- Joins the leg strut of a small drone to the skid it lands on. 2,000 a year.
- Datum: the point where the two axes cross, at right angles.
- Skid: carbon tube, 10 mm outside, running through. Foam sleeves cover it from 24 mm out on either side.
- Strut: laminate tube, 16 mm outside, 1 mm wall, its end 7 mm from the datum. It has a 2.3 mm hole in one side, 8 mm from that end, facing square to the skid.
- The strut must come out for repair; the skid may stay fixed.
- Worst landing: 59 N straight up at the skid's end, 131 mm away, with the strut leaning 17 degrees sideways. This bends the joint fore and aft with 7.4 N m and twists the strut with about 2.3 N m.
- Used on grass and dust, in dry weather.

Two crossing bores and a clamp in one piece call for moulding, and glass-filled nylon gives a stiff grip. The tool parts in the plane of the clamp's slit, with slides for the bores.

The skid is bonded in a 10.2 mm bore, 44 mm long, which just fits between the sleeves. The strut enters 21 mm deep into a 16.1 mm bore with walls of about 2 mm. A 1.4 mm slit on both sides lets two M2.5 screws draw the mouth together through ears 3.5 mm thick.

Grip alone might let the skid swivel, so a boss on one side takes a tapping screw into the strut's hole.

The bending moment is the hard case. Over 21 mm of depth it puts at least 7,400 / 21 = 350 N on each end of the grip, and the slit lies in that direction. Drop tests must prove the clamp.

The model, in OpenSCAD:

```openscad
// Tee. The skid runs along X, the strut along Z.

$fn = 96;
eps = 0.01;

M25_CLEAR = 2.9;
TAPPING_PILOT = 1.7;
SKID_D = 10;
STRUT_D = 16;
TUBE_PLAY = 0.2;
TEE_D = 14.5;
TEE_LENGTH = 44;
TEE_TOP = 28;
TEE_FLOOR = 7;
CLAMP_D = 20;
EAR_REACH = 17.5;
EAR_H = 9;
EAR_T = 8.4;
EAR_SCREW = 13.3;
SLIT = 1.4;
EAR_R = 2;
EAR_TAPER = 1;
CLAMP_PLAY = 0.1;
LOCK_BOSS_D = 6;
LOCK_SEAT = 11.5;
LOCK_Z = 8;
CLAMP_BORE = STRUT_D + CLAMP_PLAY;

TEE_SCREW_Z = TEE_TOP - EAR_H / 2;
TEE_SLIT_Z = TEE_TOP - EAR_H - 4;

// For a cross screw; z from the strut's axis.
module lock_boss() {
    wall = CLAMP_BORE / 2;
    translate([0, 0, wall])
        cylinder(h = LOCK_SEAT - wall, r1 = LOCK_BOSS_D / 2 + 0.1, r2 = LOCK_BOSS_D / 2);
}

module tee_lock() {
    translate([0, 0, TEE_FLOOR + LOCK_Z]) rotate([-90, 0, 0]) children();
}

// Both ears in one plate, thinning out from its middle plane.
module ears() {
    h = EAR_H - 0.5;
    translate([0, 0, TEE_SCREW_Z - 0.25])
        rotate([90, 0, 0])
            hull()
                for (x = [-1, 1], y = [-1, 1], side = [0, 1])
                    translate([x * (EAR_REACH - EAR_R), y * (h / 2 - EAR_R), 0])
                        mirror([0, 0, side])
                            cylinder(h = EAR_T / 2, r1 = EAR_R, r2 = EAR_R - EAR_T / 2 * tan(EAR_TAPER));
}

module clamp_body() {
    rotate_extrude()
        polygon([
            [0, -2], [TEE_D / 2 - 1, -2], [CLAMP_D / 2, TEE_FLOOR + 1],
            [CLAMP_D / 2, TEE_TOP], [0, TEE_TOP]
        ]);
}

module strut_bore() {
    rotate_extrude()
        polygon([
            [0, TEE_FLOOR], [CLAMP_BORE / 2, TEE_FLOOR], [CLAMP_BORE / 2, TEE_TOP - 0.5],
            [CLAMP_BORE / 2 + 0.5 + eps, TEE_TOP + eps], [0, TEE_TOP + eps]
        ]);
}

module tee() {
    difference() {
        union() {
            clamp_body();
            rotate([0, 90, 0]) cylinder(h = TEE_LENGTH, d = TEE_D, center = true);
            ears();
            tee_lock() lock_boss();
        }
        tee_lock() cylinder(h = LOCK_SEAT + eps, d = TAPPING_PILOT);
        rotate([0, 90, 0])
            cylinder(h = TEE_LENGTH + 2 * eps, d = SKID_D + TUBE_PLAY, center = true);
        strut_bore();
        translate([-1.5 * EAR_REACH, -SLIT / 2, TEE_SLIT_Z])
            cube([3 * EAR_REACH, SLIT, TEE_TOP]);
        for (x = [-EAR_SCREW, EAR_SCREW])
            translate([x, 0, TEE_SCREW_Z])
                rotate([90, 0, 0])
                    cylinder(h = EAR_T + 2 * eps, d = M25_CLEAR, center = true);
    }
}

tee();
```
